This part holds a servo motor's stator and keeps its two end shields 54 mm apart. Measure from the front joint face on the motor axis; z runs rearward, x up, y right.

- Stator: 120 mm across, from z 6 to z 61. Its insulators in front are 115 mm across. A 3 × 40 mm dowel, centred on its rim 63° from x toward y, sets its angle.
- Shields: each enters with a 126 mm register, 4.5 mm long. An O-ring of 1.5 mm cord lies in a groove round it, 123.6 mm across its floor and 1 to 3 mm from the joint face, and seals against this part.
- Tie bolts: four M5, at x 38.5, y 55.5 and at quarter turns from there.
- Mounting screws: 13 mm heads on a 145 mm circle, on the diagonals. They are inserted from behind, along the body.

The outline may not exceed 130 mm square. The stator reacts 15.4 Nm at peak, and must stay fast with the body at 110 °C. Most of 150 W passes through to the front. Splashes reach the outside. We need 10,000 a year.

The screws need open corners along the whole length, and the bolts need straight passages. Both suit an extrusion, so I use 6063-T6, sawn and bored. The arms are 89 mm wide, which leaves 0.27 mm beside a 13 mm head. That is nominal: the heads touch at 89.5 mm, which the usual extrusion tolerance of about 0.45 mm and the stator's spread can reach together. Before it is made, the drawing must limit the finished arms to 89.4 mm. The outline misses its limit too: it is drawn at the full 130 mm, and the stator's spread of 0.15 mm alone takes it over. The drawing must make 130 mm the most that the finished body may measure, so the section has to be extruded smaller. The section has eight bolt passages, of which four are used.

The bore is 119.82 mm, so the hot housing drops over the stator and grips it by 0.18 mm. At 110 °C the aluminium has outgrown the steel by 0.12 mm, which leaves 0.06 mm. I estimate that this holds some 300 Nm, to be tested. The dowel's groove only sets the angle.

A 118 mm ledge at z 6 stops the stator, and a 1.1 mm relief beside it keeps the corner clear. Each end has a 126 mm seat, 4.8 mm deep, so the shields meet the end faces first. The seat squeezes the O-ring by 0.3 mm, to keep splashes out. The wall there is down to 1.6 mm at the hollow corners, and to 1.1 mm at the end face, where the lead-in is cut. The stator spreads the body by 0.15 mm, so the seats get their last cut after shrinking.

The model, in CadQuery:

```python
"""Stator housing. The stator spreads it by 0.15, so its seats get their last cut after shrinking; here they are cut to size at once"""

from math import cos, radians, sin
import cadquery as cq

LEAD_IN = 0.5
FRAME, FRAME_FLAT, FRAME_R, HOLLOW_R = 130, 89, 5, 4
FRONT_L = 26
HOUSING_L = 54
REGISTER_D = 126
REGISTER_SEAT_L = 4.8
TIE_AT = (38.5, 55.5)
TIE_HOLE = 5.5
STACK_Z = 32
STATOR_D = 120
STATOR_GRIP = 0.18
LEDGE_D = 118
RELIEF_W, RELIEF_DEPTH = 1.1, 0.3
TEETH = 12
TOOTH_PITCH = 360 / TEETH
STATOR_TURN = 3  # angle of the stator's first tooth from x
DOWEL_D = 3
DOWEL_GROOVE = 3.4
DOWEL_TURN = STATOR_TURN + 2 * TOOTH_PITCH


def polar(r, angle):
    return r * cos(radians(angle)), r * sin(radians(angle))


def fourfold(*points):
    """The points, and their copies a quarter, a half and three quarters of a turn on."""
    return [(x * c - y * s, x * s + y * c) for c, s in ((1, 0), (0, 1), (-1, 0), (0, -1)) for x, y in points]


def housing_blank():
    """The extruded section: a bolt passage in each lobe, and a groove for the stator's dowel where the wall is thick."""
    inner = FRAME_FLAT / 2 + 1
    return (
        cq.Workplane("XY")
        .rect(FRAME, FRAME_FLAT)
        .extrude(HOUSING_L)
        .union(cq.Workplane("XY").rect(FRAME_FLAT, FRAME).extrude(HOUSING_L))
        .edges("|Z")
        .edges(cq.selectors.BoxSelector((-inner, -inner, 0), (inner, inner, HOUSING_L)))
        .fillet(HOLLOW_R)
        .edges("|Z and (>X or <X or >Y or <Y)")
        .fillet(FRAME_R)
        .cut(
            cq.Workplane("XY")
            .pushPoints([polar(STATOR_D / 2 - DOWEL_D, DOWEL_TURN)])
            .slot2D(2 * DOWEL_D + DOWEL_GROOVE, DOWEL_GROOVE, DOWEL_TURN)
            .extrude(HOUSING_L)
        )
        .cut(
            cq.Workplane("XY")
            .pushPoints(fourfold(TIE_AT, TIE_AT[::-1]))
            .circle((TIE_HOLE + 0.3) / 2)
            .extrude(HOUSING_L)
        )
    )


seat, bore, ledge = REGISTER_D / 2, (STATOR_D - STATOR_GRIP) / 2, STACK_Z - FRONT_L
rear = HOUSING_L - REGISTER_SEAT_L

# A seat for each shield, and the stator's bore with the ledge that it stops on
inside = (
    cq.Workplane("XZ")
    .polyline([
        (0, 0), (seat + LEAD_IN, 0), (seat, 2 * LEAD_IN), (seat, REGISTER_SEAT_L),
        (LEDGE_D / 2, REGISTER_SEAT_L), (LEDGE_D / 2, ledge),
        (bore, ledge), (bore, rear - LEAD_IN), (bore + LEAD_IN, rear), (seat, rear),
        (seat, HOUSING_L - 2 * LEAD_IN), (seat + LEAD_IN, HOUSING_L), (0, HOUSING_L),
    ])
    .close()
    .revolve(360, (0, 0, 0), (0, 1, 0))
)
relief = cq.Workplane("XY").workplane(offset=ledge).circle(STATOR_D / 2 + RELIEF_DEPTH).extrude(RELIEF_W)

result = housing_blank().cut(inside).cut(relief)
```
